Four AA cells (up to 14.5 x 50.5 mm) power a small robot; this part carries them above its two gearboxes. 2,000 a year. Datum: middle of the underside, cells along y, sizes in mm.

- The base plate is 23.9 below, with 3.4 holes at (-17.6, 0) and (15.6, ±11.5), reached only from below.
- Gearboxes lie 1.5 below, at |y| 16.7 to 35.5. Leads run in that gap. The upright tabs that carry the gearboxes end 0.5 below, at x -20 to -10, |y| 13.7 to 16.7 and 35.5 to 38.5.
- Wheels limit |y| to 38.
- Cells in series, alternately turned. Brass eyelets with 2.5 and 3.0 shanks pass through the end walls on each cell's axis and clamp 0.6 thick contacts; plus heads stand 1.0 proud.
- Sprung contacts need 3.5 with the longest cell and push with 7 N. Two of them link neighbouring bays along the end wall; two have tails going down.
- Two plus contacts take leads. From the one at x = 23.4 on the +y wall, a red lead leaves through that wall near x = 15.6; the lead to the one at x = -23.4 on the -y wall comes up through the floor.
- Cells go in by thumb, up to 20 N on a corner, and stay in when the robot is tipped.

Bays, contact seats and legs in one piece call for a moulding; I use ABS. The bays are 14.7 mm wide at a 15.6 mm pitch. Inside length is 55 mm: 50.5 for the cell, 1.0 for the plus head and 3.5 for the spring.

Four curved lips hold the outer cells; the inner two are gripped endways by their contacts' 7 N. The lips leave a mouth of 13.8 mm, so a 14.5 mm cell snaps through. Dividers drop to 8 mm in the middle, where a finger lifts a cell. A ramp above each plus eyelet guides the cell's button past the head. The floor is open under lips and ramps for the mould's blades; the lead to the contact at x = -23.4 comes up through the opening under its ramp.

The eyelet holes are 2.6 and 3.1 mm. Windows through the dividers and end walls pass the linking contacts and the red lead, and two floor slots pass the tails.

Three hollow posts reach the plate and take M3 heat-set inserts for screws from below. Two ribs underneath, 1.2 mm deep, meet the gearboxes after 0.3 mm if a corner is pressed hard.

The part in build123d (millimetres):

```python
"""Cell holder."""

import functools
import math
from build123d import *

DRAFT = 0.6  # degrees, on deep moulded walls
SLOPE = math.tan(math.radians(DRAFT))
BOTH = (1, -1)
BASE = (Align.CENTER, Align.CENTER, Align.MIN)
TYRE_R = 33.0
BOX_HALF_H = 11.2
AXLE_Z = TYRE_R
DECK_Z = AXLE_Z - BOX_HALF_H
BAY_PITCH, DIVIDER_T, HOLDER_W, HOLDER_H, HOLDER_WALL, END_WALL = 15.6, 0.9, 58.0, 15.3, 1.2, 1.5
BAY_R = (BAY_PITCH - DIVIDER_T) / 2
BAYS = [(k - 1.5) * BAY_PITCH for k in range(4)]
CONTACTS = [(x, side, side == (-1) ** k) for k, x in enumerate(BAYS) for side in BOTH]  # x, side, whether it has a spring
HOLDER_HALF_L = BAYS[-1] + BAY_R + HOLDER_WALL
CELL_Z = HOLDER_WALL + BAY_R
HOLDER_CORNER_R, LIP_Y, LIP_ANGLE, DIVIDER_H, DIVIDER_KNEE = 3.5, (8.5, 25.0), 28, 8.0, 16.3  # the lips leave a mouth of 13.8, which a cell snaps through
SHUT_OFF, RING_D, RING_H = 0.9, 8.2, 0.4
RAMP_W, RAMP_FOOT, RAMP_LAND = 5.0, 2.9, 0.5  # leads a cell's button from the wall's top onto the plus eyelet; its foot is measured from the cell's axis
WALL_RIB_X, WALL_RIB_W, WALL_RIB_H = 5.2, 1.0, 0.6
FLOOR_HOLES, FLOOR_HOLE_D = (12.5, 28.3), 1.5
EJECTOR_Y, EJECTOR_D, FLOOR_MARK_D, MARK_DEPTH = 21.0, 4.0, 7.5, 0.15
WINDOW_W, WINDOW_Z, WINDOW_DEPTH = 3.2, (3.5, 11.5), 4.5
WINDOWS = ((0, -1), (-BAY_PITCH, 1), (BAY_PITCH, 1))  # x and side: ways through the dividers for the links and the red lead
HOLDER_GAP = 1.5  # over the gearboxes, for two leads
HOLDER_Z = AXLE_Z + BOX_HALF_H + HOLDER_GAP
POSTS, POST_D, POST_H = ((-17.6, 0), (BAY_PITCH, -11.5), (BAY_PITCH, 11.5)), 7.4, HOLDER_Z - DECK_Z  # screwed to the plate, between the gearboxes
INSERT_D = 4.0
STOP_X, STOP_Y, STOP_L, STOP_W, STOP_H = -3.5, 20.6, 30.0, 1.0, 1.2  # ribs that meet the gearboxes if a corner is pressed hard
PLUS_EYELET, SPRING_EYELET, EYELET_HEAD_T, EYELET_PLAY = (3.0, 5.2), (2.5, 4.0), 0.4, 0.1  # shank and head
LEAD_SPRINGS = ((2, 1), (3, -1))
SPRING_WIRE = 0.6
STUB_SLOT = (5.0, 1.4)  # in the floor


def polar(r, degrees):
    return (r * math.cos(math.radians(degrees)), r * math.sin(math.radians(degrees)))


def section(*points):
    """A half section (radius, height), to be revolved about z."""
    with BuildSketch(Plane.XZ) as sketch:
        with BuildLine():
            Polyline(*points, close=True)
        make_face()
    return sketch.sketch


@functools.cache
def lip_room():
    """The room under a lip."""
    # Open through the floor, and wider toward it, for the blade that forms the lip
    edge, wall = polar(BAY_R, LIP_ANGLE), BAYS[-1] + BAY_R
    with BuildPart() as room:
        with BuildSketch(Plane.XZ):
            with BuildLine():
                tip = (BAYS[-1] + edge[0], CELL_Z + edge[1])
                Polyline(tip, (tip[0] - SHUT_OFF, 0), (wall + CELL_Z * SLOPE, 0), (wall, CELL_Z))
                RadiusArc((wall, CELL_Z), tip, -BAY_R)
            make_face()
        extrude(amount=-HOLDER_W / 2)
        with BuildSketch(Plane.YZ):
            Polygon((LIP_Y[0] - SHUT_OFF, 0), (LIP_Y[1] + SHUT_OFF, 0), (LIP_Y[1], HOLDER_H), (LIP_Y[0], HOLDER_H), align=None)
        extrude(amount=HOLDER_HALF_L, mode=Mode.INTERSECT)
    return room.part


@functools.cache
def ramp_room():
    """The room under a ramp; y = 0 is the end wall's inside, and the bay lies toward -y."""
    # Open through the floor for the blade that forms the ramp's foot
    top, half_w, depth = CELL_Z + RAMP_FOOT, RAMP_W / 2 + 0.4, SPRING_WIRE + EYELET_HEAD_T + 0.4
    with BuildPart() as room:
        for z, wider in ((0, SHUT_OFF), (top, 0)):
            wall = (RAMP_FOOT + top - z) * SLOPE
            with BuildSketch(Plane.XY.offset(z)), Locations((0, wall)):
                Rectangle(2 * (half_w + wider), wall + depth + wider, align=(Align.CENTER, Align.MAX))
        loft(ruled=True)
    return room.part


def end_wall(x, side):
    """The inside of an end wall at a bay, as ramp_room has it."""
    return Pos(x, side * (HOLDER_W / 2 - END_WALL)) * Rot(0, 0, 90 - 90 * side)


def eyelet_hole(spring):
    return (SPRING_EYELET if spring else PLUS_EYELET)[0] + EYELET_PLAY


half_l, inside, lean = HOLDER_HALF_L, HOLDER_W / 2 - END_WALL, CELL_Z * SLOPE
with BuildPart() as holder:
    with BuildSketch(Plane.XZ) as end:
        edge = [(half_l - lean, 0), (half_l, CELL_Z), (half_l - lean, HOLDER_H)]
        Polygon(*edge, *[(-x, z) for x, z in edge[::-1]], align=None)
        fillet(end.vertices().group_by(Axis.Y)[-1], HOLDER_CORNER_R)
        fillet(end.vertices().group_by(Axis.Y)[0], 0.8)
    extrude(amount=HOLDER_W / 2, both=True)
    # The tray; its side walls end at the cells' middle
    with BuildSketch(Plane.XY.offset(CELL_Z)):
        Rectangle(2 * (half_l - HOLDER_WALL), 2 * inside)
    extrude(amount=HOLDER_WALL - CELL_Z, taper=DRAFT, mode=Mode.SUBTRACT)
    with BuildSketch(Plane.YZ):
        Polygon((-inside, CELL_Z), (inside, CELL_Z), (inside + lean, HOLDER_H), (-inside - lean, HOLDER_H), align=None)
    extrude(amount=half_l, both=True, mode=Mode.SUBTRACT)
    # Four curved lips hold the outer cells down
    with BuildSketch(Plane.XZ.offset(-LIP_Y[0])):
        with Locations((BAYS[-1], CELL_Z)):
            Circle(BAY_R + HOLDER_WALL)
            Circle(BAY_R, mode=Mode.SUBTRACT)
            Polygon((0, 0), (BAY_PITCH, 0), polar(BAY_PITCH, LIP_ANGLE), align=None, mode=Mode.INTERSECT)
    lip = extrude(amount=LIP_Y[0] - LIP_Y[1], mode=Mode.PRIVATE)
    with BuildSketch(Plane.YZ):
        Polygon((LIP_Y[0], CELL_Z), (LIP_Y[1], CELL_Z), (LIP_Y[1] - 0.5, HOLDER_H), (LIP_Y[0] + 1.5, HOLDER_H), align=None)
    lip &= extrude(amount=half_l, mode=Mode.PRIVATE)
    with PolarLocations(0, 2):
        add([lip, lip.mirror(Plane.XZ)])
        add([lip_room(), lip_room().mirror(Plane.XZ)], mode=Mode.SUBTRACT)
    # Three dividers, low in the middle so that a finger gets at the cells
    with BuildSketch(Plane.YZ):
        edge = [(inside + 0.3, 0.5), (inside + 0.3, HOLDER_H - 0.3), (DIVIDER_KNEE, DIVIDER_H)]
        Polygon(*edge, *[(-y, z) for y, z in edge[::-1]], align=None)
    divider = extrude(amount=DIVIDER_T, both=True, mode=Mode.PRIVATE)
    with BuildSketch(Plane.XZ):
        edge = [(DIVIDER_T / 2 + lean, 0), (DIVIDER_T / 2 - lean, HOLDER_H)]
        Polygon(*edge, *[(-x, z) for x, z in edge[::-1]], align=None)
    divider &= extrude(amount=HOLDER_W / 2, both=True, mode=Mode.PRIVATE)
    with GridLocations(BAY_PITCH, 1, 3, 1):
        add(divider)
    # A ramp over each plus contact, flush with its eyelet at the foot, and a rib beside it
    foot, crest = CELL_Z + RAMP_FOOT, -SPRING_WIRE - EYELET_HEAD_T
    with BuildSketch(Plane.YZ):
        Polygon((crest, foot), (END_WALL / 2, foot), (END_WALL / 2, HOLDER_H), (lean, HOLDER_H), (crest + RAMP_LAND * SLOPE, foot + RAMP_LAND), align=None)
    ramp = extrude(amount=RAMP_W / 2, both=True, mode=Mode.PRIVATE)
    with BuildSketch(Plane.XZ):
        edge = [(RAMP_W / 2, foot), (RAMP_W / 2 - lean, HOLDER_H)]
        Polygon(*edge, *[(-x, z) for x, z in edge[::-1]], align=None)
    ramp &= extrude(amount=END_WALL, both=True, mode=Mode.PRIVATE)
    for x, side, spring in CONTACTS:
        if not spring:
            with Locations(end_wall(x, side)):
                add(ramp)
                add(ramp_room(), mode=Mode.SUBTRACT)
            with BuildSketch(Plane.XY.offset(HOLDER_WALL)), Locations((x + WALL_RIB_X, side * inside)):
                Rectangle(WALL_RIB_W + 2 * lean, 2 * (WALL_RIB_H + lean))
            extrude(amount=foot - HOLDER_WALL, taper=DRAFT)
    # A ring round each eyelet outside, and its hole
    for x, side, spring in CONTACTS:
        wall = Plane((x, side * HOLDER_W / 2, CELL_Z), x_dir=(side, 0, 0), z_dir=(0, -side, 0))
        with BuildSketch(wall):
            Circle(RING_D / 2)
            Circle(PLUS_EYELET[1] / 2 + 0.3, mode=Mode.SUBTRACT)
        extrude(amount=-RING_H)
        with Locations(wall):
            Cylinder(eyelet_hole(spring) / 2, END_WALL + 1, align=BASE, mode=Mode.SUBTRACT)
    with Locations(*[(x, side * HOLDER_W / 2, sum(WINDOW_Z) / 2) for x, side in WINDOWS]):
        Box(WINDOW_W, 2 * WINDOW_DEPTH, WINDOW_Z[1] - WINDOW_Z[0], mode=Mode.SUBTRACT)
    # The floor: slots for two springs' tails, four small holes, and the marks of the mould's pins
    with BuildSketch():
        with Locations(*[(BAYS[bay], side * (inside + lean - STUB_SLOT[1] / 2)) for bay, side in LEAD_SPRINGS]):
            Rectangle(*STUB_SLOT)
        with Locations(*[(side * x, 0) for x in FLOOR_HOLES for side in BOTH]):
            Circle(FLOOR_HOLE_D / 2)
    extrude(amount=HOLDER_WALL, mode=Mode.SUBTRACT)
    with BuildSketch(Plane.XY.offset(HOLDER_WALL)):
        with GridLocations(BAY_PITCH, 2 * EJECTOR_Y, len(BAYS), 2):
            Circle(EJECTOR_D / 2)
        with Locations((BAYS[2], 0)):
            Circle(FLOOR_MARK_D / 2)
    extrude(amount=-MARK_DEPTH, mode=Mode.SUBTRACT)
    # Underneath: three hollow posts that take heat-set inserts, and two stop ribs
    bore, taper = INSERT_D / 2 + 0.02, POST_H * SLOPE
    post = revolve(section((bore + 0.3, -POST_H), (POST_D / 2, -POST_H), (POST_D / 2 + taper, 0), (bore - taper, 0), (bore, 0.3 - POST_H)), Axis.Z, mode=Mode.PRIVATE)
    with Locations(*POSTS):
        add(post)
    with BuildSketch(), Locations(*[(STOP_X, side * STOP_Y) for side in BOTH]):
        Rectangle(STOP_L, STOP_W)
    extrude(amount=-STOP_H, taper=DRAFT)

result = holder.part
```
